Two ball bearings carry a robot's wheel shaft in one straight bore. This part keeps their outer rings apart.

- Bore: 42 mm, shared by both bearings.
- The inner rings sit 12 mm apart. The inboard one, 25 mm in bore and 9 mm wide, lies against a shoulder of the shaft. A sleeve 12 mm long and 25 mm in outside diameter stands on the shaft's next step, 9 mm further out, and holds off the other. The bearings must run without preload.
- The inner rings are up to 31 mm across and turn; nothing fixed may touch them.
- Skid turns push the wheel sideways with about 180 N, in either direction.
- The space is sealed, and has no oil bath.
- Yearly need: 200.

Axial preload depends on one thing: this ring must be as long as the gap between the inner rings. So it is drawn 12 mm long, with both ends faced square. The same length tolerance for ring and sleeve isn't enough: at ±0.1 mm each they could differ by 0.2 mm, which is more than the axial play of bearings this small. Pairing the two by length isn't enough either, as the sleeve stands on the shaft, and the inboard bearing may be up to 0.12 mm narrower than its nominal 9 mm. I would part the rings off 0.3 mm too long, measure the gap on each shaft with its inboard bearing and sleeve in place, and face its ring to that gap within 0.01 mm.

The outside is 41.8 mm, which slides into the 42 mm bore without a press. The bore is 36 mm. That leaves 2.5 mm round the largest turning ring and a wall of 2.9 mm, of which the chamfers leave 1.9 mm to bear on the outer rings.

Strength doesn't matter here: 180 N on the 232 mm² of an end face is 0.8 MPa. Aluminium 6061-T6 is enough, and it can be turned from tube, bored, parted off and faced with little waste. The edges have 0.5 mm chamfers, so that a burr can't hold a bearing off its seat.

The model, in build123d:

```python
"""Outer spacer."""

from build123d import *

BEARING_D = 42
BEARING_W = 12


def stepped(start, steps, edge=0.5, inside=False):
    """A turned outline as (diameter, z) from steps of (diameter, to z), with its outer corners chamfered."""
    way, points = -1 if inside else 1, []
    for k, (d, end) in enumerate(steps):
        first = k == 0 or way * (d - steps[k - 1][0]) > 2 * edge
        last = k == len(steps) - 1 or way * (d - steps[k + 1][0]) > 2 * edge
        points += [(d - 2 * way * edge, start), (d, start + edge)] if first else [(d, start)]
        points += [(d, end - edge), (d - 2 * way * edge, end)] if last else [(d, end)]
        start = end
    return points


def turned(outside, inside=None, mode=Mode.ADD):
    """Revolves an outline of (diameter, z) about z."""
    inside = inside or [(0, outside[0][1]), (0, outside[-1][1])]
    with BuildSketch(Plane.XZ) as section:
        Polygon(*[(d / 2, z) for d, z in outside + inside[::-1]], align=None)
    revolve(section.sketch, Axis.Z, mode=mode)


OUTER_SPACER = (stepped(0, [(BEARING_D - 0.2, BEARING_W)]), stepped(0, [(36, BEARING_W)], inside=True))

with BuildPart() as spacer:
    turned(*OUTER_SPACER)

result = spacer.part
```
